When a child holds a walking toy's legs, this piece must let the motor turn on; it is the driven half of a slipping clutch on a fixed 2 mm steel shaft, between case walls at x = ±8.2 mm from the middle. A 36-tooth acetal wheel with a 4.75 mm bore, at x = 0.6 to 3.0, drives it through notches in its +x face and is pressed toward +x by a spring of 6 mm outside diameter and 0.6 mm wire, 6 mm long as fitted, with 3 N, or 4 N as it slips; a collar with a 3.91 mm bore holds the spring's far end. The piece in turn drives a 36-tooth wheel of module 0.5 at x = 4.8 to 7.8, 11.6 mm away, at 3.6:1; it should slip at about 22 mN m, and 100,000 are needed a year.

Everything on this shaft can ride on one moulding: pinion, dogs and a sleeve for wheel, spring and collar. That makes the clutch a unit that is built on the bench.

Six dogs, 0.7 mm high with 45° flanks, stand on a 10.2 mm flange at a mean radius of 4 mm. On such flanks 4 N gives 4 N × 4 mm = 16 mN m, and friction raises that to about 22. The flange is 1.3 mm thick and ends 0.5 mm before the output wheel's teeth, which reach in over it.

The ratio gives 10 teeth. At slip they carry 22/2.5 = 8.8 N, about 30 MPa at the root, which PA6 stands; it also slides well on the acetal wheel.

The sleeve is 4.6 mm across where the wheel turns and steps down to 4 mm at x = -5.4. The collar is pressed up to that step, which sets the spring's length without measuring.

The part in FreeCAD (millimetres):

```python
"""Clutch pinion. Its sleeve carries the wheel and the spring; the collar is pressed up to the sleeve's step.

It is drawn along z, which is the toy's x, with the same zero and direction."""

import math
import FreeCAD as App
import Part
from FreeCAD import Vector

RIB = 1.3
RUN = 0.15
MODULE, BACKLASH = 0.5, 0.06
PINION_TEETH = 10
SHAFT_D = 2
CASE_X = 9.5
CLUTCH_FACE, DOG_H, CLUTCH_SPRING, CLUTCH_SLEEVE = 3, 0.7, (6, 0.6, 6), (4.6, 4)  # the spring's outside, wire and fitted length; the sleeve and its step


def polar(r, degrees):
    return r * math.cos(math.radians(degrees)), r * math.sin(math.radians(degrees))


def turned(profile):
    """A profile of (radius, place along the axis), revolved."""
    points = [Vector(r, 0, z) for r, z in profile]
    face = Part.Face(Part.makePolygon(points + points[:1]))
    return face.revolve(Vector(0, 0, 0), Vector(0, 0, 1), 360)


def teeth(count, z0, z1):
    """An involute spur gear of 20 degrees pressure angle, with a tooth on +x."""
    pitch = MODULE * count / 2
    base, tip, root = pitch * math.cos(math.radians(20)), pitch + MODULE, pitch - 1.25 * MODULE

    def involute(r):
        a = math.acos(min(base / r, 1))
        return math.degrees(math.tan(a) - a)

    def half(r):
        return 90 / count - math.degrees(BACKLASH / 4 / pitch) + involute(pitch) - involute(r)

    radii = [max(root, base), (max(root, base) + tip) / 2, tip]
    edges = []
    for k in range(count):
        middle, following = 360 * k / count, 360 * (k + 1) / count
        rising = [Vector(*polar(r, middle - half(r)), z0) for r in radii]
        falling = [Vector(*polar(r, middle + half(r)), z0) for r in reversed(radii)]
        feet = [Vector(*polar(root, a), z0) for a in (middle + half(root), following - half(root))] if root < base else []
        floor = [falling[-1], *feet, Vector(*polar(radii[0], following - half(radii[0])), z0)]
        edges.append(Part.Arc(*rising).toShape())
        edges.append(Part.LineSegment(rising[-1], falling[0]).toShape())
        edges.append(Part.Arc(*falling).toShape())
        edges += [Part.LineSegment(a, b).toShape() for a, b in zip(floor, floor[1:])]
    return Part.Face(Part.Wire(edges)).extrude(Vector(0, 0, z1 - z0))


SECOND_MESH = (0.6, CLUTCH_FACE)
HUB_END = CASE_X - RIB - 0.15
SPRING_SEAT = SECOND_MESH[0] - CLUTCH_SPRING[2]


def clutch_dogs():
    """Six ramps of 45 degrees, which ride out of their notches at about 22 mN m; the stalled motor would give 55 there."""
    wide, narrow = 0.4 + DOG_H, 0.3
    top, bottom = CLUTCH_FACE + 0.1, CLUTCH_FACE - DOG_H
    points = [Vector(3.2, y, z) for y, z in [(wide, top), (narrow, bottom), (-narrow, bottom), (-wide, top)]]
    dog = Part.Face(Part.makePolygon(points + points[:1])).extrude(Vector(4.8 - 3.2, 0, 0))
    return [dog.rotated(Vector(0, 0, 0), Vector(0, 0, 1), 60 * k) for k in range(6)]


sleeve, step = CLUTCH_SLEEVE
pinion = Part.makeCylinder(10.2 / 2, 1.3, Vector(0, 0, CLUTCH_FACE))
pinion = pinion.multiFuse([
    *clutch_dogs(),
    teeth(PINION_TEETH, CLUTCH_FACE + 1.3, HUB_END),
    turned([(0, -HUB_END), (step / 2 - 0.3, -HUB_END), (step / 2, 0.4 - HUB_END), (step / 2, SPRING_SEAT), (sleeve / 2 - 0.07, SPRING_SEAT),
            (sleeve / 2, SECOND_MESH[0] - DOG_H), (sleeve / 2, CLUTCH_FACE), (0, CLUTCH_FACE)]),
])
bore = Part.makeCylinder((SHAFT_D + RUN) / 2, 2 * HUB_END + 2, Vector(0, 0, -HUB_END - 1))

result = pinion.cut(bore).removeSplitter()
Part.show(result)
```
